A small brushed motor drives a toy's rotor through one pair of spur gears. Design the gear on the motor.

Distances are from the motor's front face, along its shaft:
- Shaft: 1 mm, knurled, 3.8 mm long. A boss round it stands 0.5 mm proud.
- Housing floor at 4.2 mm.
- Mating gear: nylon, 50 teeth, module 0.4, 20 degrees, profile shift -0.3, face 2.4 mm wide, axis 12.2 mm away. It floats endwise, so its face may lie anywhere between 0.7 and 3.6 mm.

Full throttle is 38,000 rpm at 1.2 mN m; a blocked rotor gives 2 mN m for 0.3 s. No grease, some dust. The pair wants about 0.12 mm of backlash. We need 800,000 a year.

The centre distance fixes the teeth: 2 x 12.2 / 0.4 - 50 = 11. So few teeth would be undercut at the root, and a shift of +0.3 removes most of that. It also matches the gear's -0.3, so the centre distance stays standard. The teeth are thinned by 0.06 mm, half of the backlash.

Acetal runs dry against nylon and moulds cleanly at this size. The blocked load is 2 mN m / 2.2 mm = 0.9 N, which bends a tooth at about 4 MPa (0.9 / (2.4 x 0.4 x 0.25)), far below what acetal bears.

I make it 3 mm wide. Placed from 0.7 to 3.7 mm it covers the gear wherever that floats, and clears both the boss and the floor. The bore is 0.98 mm, pressed on the knurl, with a small lead-in at one end. About 1.3 mm of wall remains between bore and tooth root.

The model, in build123d:

```python
"""Pinion. z = 0 is its end away from the motor, 3.7 mm from the motor's front face; z runs toward the motor, which the lead-in faces."""

import math
from functools import cache
from build123d import *

DRAFT = 1.0
PRESS = 0.04  # the bore is half of this smaller than the knurled shaft
MOTOR_SHAFT_D = 1
MODULE = 0.4
PINION_TEETH = 11
SHIFT = 0.3
BACKLASH = 0.12
PINION_W = 3


def lean(height, angle=DRAFT):
    return abs(height) * math.tan(math.radians(angle))


def turned(*profile):
    with BuildPart() as form:
        with BuildSketch(Plane.XZ):
            Polygon(*profile, align=None)
        revolve(axis=Axis.Z)
    return form.part


def bore(d, mouth, floor, lead=0.3, angle=0):
    """A hole with a lead-in at its mouth."""
    way, r = math.copysign(1, floor - mouth), d / 2 + lean(floor - mouth, angle)
    return turned((0, mouth), (r + lead, mouth), (r, mouth + way * lead), (d / 2, floor), (0, floor))


def teeth(count, shift):
    """Involute teeth of 20 degrees, one of them on +x."""
    pressure, pitch = math.radians(20), MODULE * count / 2
    base, tip, root = pitch * math.cos(pressure), pitch + MODULE * (1 + shift - 0.05), pitch - MODULE * (1.25 - shift)
    involute = lambda r: math.tan(a := math.acos(min(base / r, 1))) - a
    thick = MODULE * (math.pi / 2 + 2 * shift * math.tan(pressure)) - BACKLASH / 2
    half = lambda r: thick / (2 * pitch) + involute(pitch) - involute(r)
    start, step = max(base, root), 2 * math.pi / count
    at = lambda r, a: (r * math.cos(a), r * math.sin(a))
    with BuildSketch() as sketch:
        with BuildLine():
            for a in (k * step for k in range(count)):
                for way in (-1, 1):
                    ThreePointArc(*[at(r, a + way * half(r)) for r in (start, (start + tip) / 2, tip)])
                    if root < start:
                        Line(at(root, a + way * half(start)), at(start, a + way * half(start)))
                Line(at(tip, a - half(tip)), at(tip, a + half(tip)))
                Line(at(root, a + half(start)), at(root, a + step - half(start)))
        make_face()
    return sketch.sketch


@cache
def make_pinion():
    with BuildPart() as pinion:
        extrude(teeth(PINION_TEETH, SHIFT), amount=PINION_W, dir=(0, 0, 1))
        add(bore(MOTOR_SHAFT_D - PRESS / 2, PINION_W, 0, 0.15), mode=Mode.SUBTRACT)
    return pinion.part


result = make_pinion()
```
